- Fixes a brake pad to a slotted arm on a bicycle; riders undo it to change or align pads.
- Under its head, in order: a washer 0.8 mm thick and 12 mm across, the arm 5.6 mm thick with a 5.3 mm slot, and a spacer 3.2 mm thick.
- Then a steel nut in the pad, M5 x 0.8. Its thread is blind, and its depth varies from 5.6 to 6 mm. The screw must never touch bottom.
- Tightened with a hexagon key to between 5 and 8 N m.
- Friction from this screw alone holds the pad against 200 N of rim drag.
- Exposed to spray and salt, on the outside of the brake.
- 200,000 a year, two to a brake.

The length has a narrow window. The stack under the head is 9.6 mm, and a 14.5 mm screw puts 4.9 mm into the nut, about six turns. In the shallowest nut 0.7 mm stays free, so the screw clamps before it can bottom.

At 8 N m the pull is about 8 kN, or 560 MPa on the 14.2 mm² of an M5 thread. Class 10.9 carries that, so the screw is boron steel 23MnB4, cold headed, thread rolled, hardened, plated and baked.

The first 6 mm under the head is a plain 5 mm shank. It lies in the washer and the slot, so the arm's edges meet smooth steel and not thread. The corner between shank and head has a radius of 0.2 mm, as standard M5 screws have. From a sharp corner on a hardened, plated screw under 8 kN, a crack can start and take the head off. The radius spreads to 5.4 mm across under the head, and the washer's hole is 5.3 mm. The washer's designer is therefore asked for a 0.3 mm chamfer on both edges of the hole, so that the head sits flat whichever way round the washer goes on. The head is 11.4 mm across, nearly as wide as the washer, and domed. A 4 mm key goes 3.5 mm into its 6 mm height.

The part in OpenSCAD (millimetres):

```openscad
// Pad screw.

$fn = 96;

M5 = 5;
RUN_OUT = 0.6;
KEY_4 = 4.1;
HEAD_ROOT_R = 0.2;  // between head and shank, against cracks; the washer's hole needs a chamfer to clear it
PAD_HEAD_D = 11.4;
PAD_HEAD_H = 6;
PAD_SOCKET = 3.5;
PAD_SHANK_L = 6;
PAD_SCREW_L = 14.5;  // at this length the tip stays 0.7 clear of the bottom of the shallowest nut
eps = 0.01;

function xy(c) = [c[0], c[1]];
function unit(v) = v / norm(v);

// Points of the arc of radius r that rounds corner p between its neighbours a and b.
function arc(a, p, b, r) =
    let (
        u = unit(a - p),
        v = unit(b - p),
        half = acos(u * v) / 2,
        centre = p + unit(u + v) * r / sin(half),
        first = p + u * r / tan(half) - centre,
        start = atan2(first[1], first[0]),
        sweep = sign(cross(v, u)) * (180 - 2 * half),
        steps = max(2, ceil($fn * abs(sweep) / 360))
    )
    [for (i = [0 : steps]) centre + r * [cos(start + sweep * i / steps), sin(start + sweep * i / steps)]];

// A flat face from its corners; a third number rounds that corner.
module shape(corners) {
    n = len(corners);
    polygon([
        for (i = [0 : n - 1])
            each len(corners[i]) == 3
                ? arc(xy(corners[(i + n - 1) % n]), xy(corners[i]), xy(corners[(i + 1) % n]), corners[i][2])
                : [corners[i]]
    ]);
}

// A round body about z, from corners of [radius, z].
module turned(profile) {
    rotate_extrude() shape(profile);
}

module hexagon(flats, z0, z1) {
    translate([0, 0, z0]) cylinder(d = flats / cos(30), h = z1 - z0, $fn = 6);
}

// Profile of a rolled thread from its run-out to the tip.
function rolled_shank(d, pitch, start, length) =
    let (blank = (d - 0.65 * pitch) / 2)
    [[blank, start], [blank, start + pitch], [d / 2, start + pitch], [d / 2, length], [0, length]];

PAD_HEAD = [[0, -PAD_HEAD_H], [3.4, -PAD_HEAD_H, 0.6], [PAD_HEAD_D / 2 - 0.3, -3, 7], [PAD_HEAD_D / 2, 0, 0.4]];

module screw() {
    difference() {
        turned(concat(
            PAD_HEAD,
            [[M5 / 2, 0, HEAD_ROOT_R], [M5 / 2, PAD_SHANK_L]],
            rolled_shank(M5, 0.8, PAD_SHANK_L + RUN_OUT, PAD_SCREW_L)
        ));
        hexagon(KEY_4, -PAD_HEAD_H - eps, PAD_SOCKET - PAD_HEAD_H);
    }
}

screw();
```
